In a three-pole 250 A circuit breaker, the cradle carries the upper end of the contact toggle and lets it collapse when a latch releases; it works greased, indoors from −5 °C, and 100,000 are needed a year. Measured from its 5 mm pivot pin with the breaker ON, first toward the load end and then toward the front, it takes the toggle's 3.8 mm rivet at 16.0, 14.0 between links 2.3 mm apart, and a 1.5 mm latch plate holds it down with an edge at 32.3 to 33.8, 7.5. The toggle urges it forward with 4,200 N mm, and an estimated 8,500 for an instant in a fault; released, it swings 17 degrees to a 5 mm stop pin at 0.7, 10.0 while the latch rides on its end, and a 4 mm pin on the handle, at 21.6, 26.5 when OFF, pushes it back 2 degrees past latching.

One flat lever can hold the toggle, meet the latch and take the reset push, so I pierce and blank it from 2 mm 16MnCr5. That leaves 0.3 mm in all between the links. Case hardening protects the edges that slide under load and keeps a tough core.

The latch bears about 33 mm from the pivot: 4,200 / 33 = 127 N, or 8,500 / 33 = 258 N in a fault. The step is 2 mm deep and the latch covers 1.3 mm of it, so the fault load gives 258 / (1.3 x 2) = 99 MPa.

Below the step, the end is an arc of 34.4 mm radius about the pivot. A 17 degree swing moves it 10.2 mm, and the arc runs 14 mm down, so the released latch can't drop under the end and block the reset.

A horn with a 1.8 mm end radius reaches forward to the handle's pin. A straight edge meets the stop pin 10.5 mm from the pivot. The pivot hole is 5.1 mm in a 9 mm eye.

CAD program (CadQuery, mm):

```python
"""Cradle, placed as with the breaker ON.

Points are (y, z): y toward the line end, away from the load end, and z toward the front.
The pivot pin is at CRADLE, not at the origin.
"""

from math import atan2, cos, degrees, dist, radians, sin
import cadquery as cq

LEVER_T = 2
PIN_D = 4
PIVOT_PLAY = 0.1
HIP = (-4.4, 64)
CRADLE = (11.6, 50)
STOP = (10.9, 60)
ANCHOR = (4.5, 75.7)
YOKE = (-4.3, 47)  # the handle's pivot, about which its pin turns from ANCHOR at ON to OFF
STUD_D = 5
HIP_D = 3.8
HORN_R = 1.8
STEP = (-22, 57.5)
HOOK_LAP = 1.3
TRIP = 17
OFF = 28


def polar(start, length, angle):
    return (start[0] + length * cos(radians(angle)), start[1] + length * sin(radians(angle)))


def heading(start, end):
    return degrees(atan2(end[1] - start[1], end[0] - start[0]))


def turned(point, centre, angle):
    return polar(centre, dist(centre, point), heading(centre, point) + angle)


def outline(corners):
    """A polygonal plate; a corner's third number is its own radius."""
    plate = side.polyline([c[:2] for c in corners]).close().extrude(LEVER_T)
    for y, z, *radius in corners:
        if radius:
            plate = plate.edges(cq.selectors.NearestToPointSelector((0, y, z))).fillet(radius[0])
    return plate


def disc(centre, radius):
    return side.moveTo(*centre).circle(radius).extrude(LEVER_T)


side = cq.Workplane("YZ", origin=(-LEVER_T / 2, 0, 0))
horn = polar(turned(ANCHOR, YOKE, OFF), PIN_D / 2 + HORN_R, 200)
back = polar(turned(STOP, CRADLE, TRIP), STUD_D / 2, 180 + TRIP)
face, z = STEP[0] + HOOK_LAP + 0.7, STEP[1]

cradle = outline([(-25, 43.5), (-18, 43.5, 1), (-12, 55, 4), (-8, 55), (-8, z), (-25, z)])
cradle = cradle.intersect(disc(CRADLE, dist(CRADLE, STEP)))  # the tripped latch rides on this arc
cradle = cradle.union(
    outline([polar(CRADLE, 4.5, 225), polar(CRADLE, 4.5, 60), (*polar(back, 2.5, TRIP - 90), 2),
             (*polar(back, 10.5, TRIP + 90), 5), (-6.5, 68.7, 4), (-10, 66.3, 2), (-13, 67, 2),
             polar(horn, HORN_R, -12), polar(horn, HORN_R, 155), (face + 1.3, 66, 4), (face, z + 2, 1),
             (face, 55), (-3, 55, 6)])
)
for centre, radius in ((CRADLE, 4.5), (horn, HORN_R)):
    cradle = cradle.union(disc(centre, radius))
for centre, diameter in ((CRADLE, STUD_D + PIVOT_PLAY), (HIP, HIP_D + PIVOT_PLAY)):
    cradle = cradle.cut(disc(centre, diameter / 2))

result = cradle
```
